- Bottom closure of a microphone's tubular body. It screws onto the connector barrel by hand and pushes the body tube up against a rubber seal.
- Datum: the underside of the barrel's collar, on the axis; heights go up.
- Barrel: the collar is 21 mm across and rises from 0. Below it comes a groove, 18.6 mm across and 2 mm long, then an M20 × 1 thread down to -17 mm.
- This part must come to a hard stop on the collar, so that the seal is never over-squeezed.
- Body tube: 40 mm outside, 37 mm inside, its lower end at +1 mm. It has to be centred here.
- Load: the tube presses down with up to 330 N. Plugging in a cable adds 50 N.
- Visible and handled; 2,000 a year.

The height that matters is the 1 mm between the face that stops on the collar and the face that carries the tube. Both are turned in one piece of free-cutting brass, so that step is easy to hold.

The threaded floor is 6 mm thick. Two of those millimetres lie over the barrel's groove, so four turns engage. They carry 380 N over roughly π × 19 × 4 × 0.5 = 120 mm², about 3 MPa. Above the floor a 33 mm pocket clears the collar.

A spigot, 36.7 mm across and 2 mm high, enters the 37 mm tube and centres it. The shoulder around it takes the tube's end, and the outside is 40 mm so that ring and tube run flush. The lower edge has a 1.5 mm round for the hand, the upper one a 0.3 mm chamfer. Paint covers the outside; thread and seats stay bare, so that the body is earthed.

The part in FreeCAD (millimetres):

```python
"""Base ring. Z = 0 is its lower face, 6 mm below the underside of the barrel's collar."""

import FreeCAD as App
import Part
from FreeCAD import Vector

BARREL_Z = 4.6
BASE_Z = BARREL_Z + 13
SLEEVE_Z = BARREL_Z + 20
EDGE = 0.3
BODY_D = 40
BASE_ROUND = 1.5
SPIGOT_D, SPIGOT_BORE, SPIGOT_H, BASE_FLOOR = 36.7, 33, 2, 6
BARREL_D = 20
BASE_H = SLEEVE_Z - BASE_Z


def edges_at(shape, z):
    return [e for e in shape.Edges if abs(e.CenterOfMass.z - z) < 1e-4]


body = Part.makeCylinder(BODY_D / 2, BASE_H)
body = body.makeFillet(BASE_ROUND, edges_at(body, 0))
body = body.makeChamfer(EDGE, edges_at(body, BASE_H))

spigot = Part.makeCylinder(SPIGOT_D / 2, SPIGOT_H, Vector(0, 0, BASE_H))
spigot = spigot.makeChamfer(EDGE, edges_at(spigot, BASE_H + SPIGOT_H))

bore = Part.makeCylinder(BARREL_D / 2, BASE_H + SPIGOT_H)
counterbore = Part.makeCylinder(
    SPIGOT_BORE / 2, BASE_H + SPIGOT_H - BASE_FLOOR, Vector(0, 0, BASE_FLOOR)
)

result = body.fuse(spigot).cut(bore).cut(counterbore)
Part.show(result)
```
